Oil pressure holds open the inlet valve of a vacuum pump. When the pump stops, that pressure must fall at once, so that a spring can shut the valve. This part is the fixed leak that lets the oil go.

- It sits in an iron plate: M6 thread from a flat seat 11 mm long and 8.2 mm wide, on a rounded ear. A 6 mm oil gallery crosses the hole with its near side 7 mm below the seat and must stay clear.
- It discharges into the oil tank, whose wall is 7 mm from the seat.
- Running: 2.6 bar. The oil pump delivers 2.8 L/min, most of which is needed elsewhere.
- Stopping: 2.3 cm³ must leave within 0.5 s, pushed by at least 1.5 bar.
- Oil: ISO VG 68, about 870 kg/m³, strained through 0.4 mm gauze, normally at 70 to 80 °C.
- 3,000 a year.

The hole must be large enough to shut the valve in time and small enough to spare the oil pump. I choose 1 mm.

- **Stopping.** At 1.5 bar oil leaves at √(2 × 150,000 / 870) = 18.6 m/s. With a flow factor of 0.65, 0.785 mm² passes 9.5 cm³/s, so 2.3 cm³ takes 0.24 s. A 0.6 mm hole would take 0.67 s. Cold oil is to be tested.
- **Running.** At 2.6 bar the same sum gives about 0.75 L/min, roughly a quarter of the supply.

Only the last 1 mm is this narrow. The rest is bored to 2.5 mm, because a long fine hole would slow thick oil more. Anything that passes the 0.4 mm gauze should pass the nozzle.

It is turned from 6061 bar, since the pressure pushes on it with only about 7 N. The M6 shank is 6.5 mm long and stops 0.5 mm short of the gallery. A relief under the 10 mm head lets it seat flat, and a slot takes a screwdriver. The head overhangs the seat's long sides by 0.9 mm, but still bears on 1.1 mm of iron beside the thread there.

CAD program (OpenSCAD, mm):

```openscad
// Dump nozzle.

$fn = 96;
eps = 0.01;

PITCH = 1;
NOZZLE_TOP = 2.5;
NOZZLE_SLOT = [1, 1.2];  // width, depth

d = 6;
length = 6.5;
head = 10;
bore = 2.5;
orifice = 1;
land = 1;

relief_d = d - PITCH - 0.3;
relief_start = -1.6;

// A solid of revolution about z from [diameter, z] corners.
module turned(profile) {
    rotate_extrude()
        polygon([for (p = profile) [p[0] / 2, p[1]]]);
}

// A nozzle's outside and its thread relief, with the bore and orifice.
module nozzle_form() {
    turned([
        [orifice, -length],
        [d - 1, -length],
        [d, 0.5 - length],
        [d, relief_start],
        [relief_d, relief_start],
        [relief_d, 0],
        [head, 0],
        [head, NOZZLE_TOP],
        [bore, NOZZLE_TOP],
        [bore, land - length],
        [orifice, land - length]
    ]);
}

module slot() {
    translate([-head / 2 - 1, -NOZZLE_SLOT[0] / 2, NOZZLE_TOP - NOZZLE_SLOT[1]])
        cube([head + 2, NOZZLE_SLOT[0], NOZZLE_SLOT[1] + eps]);
}

difference() {
    nozzle_form();
    slot();
}
```
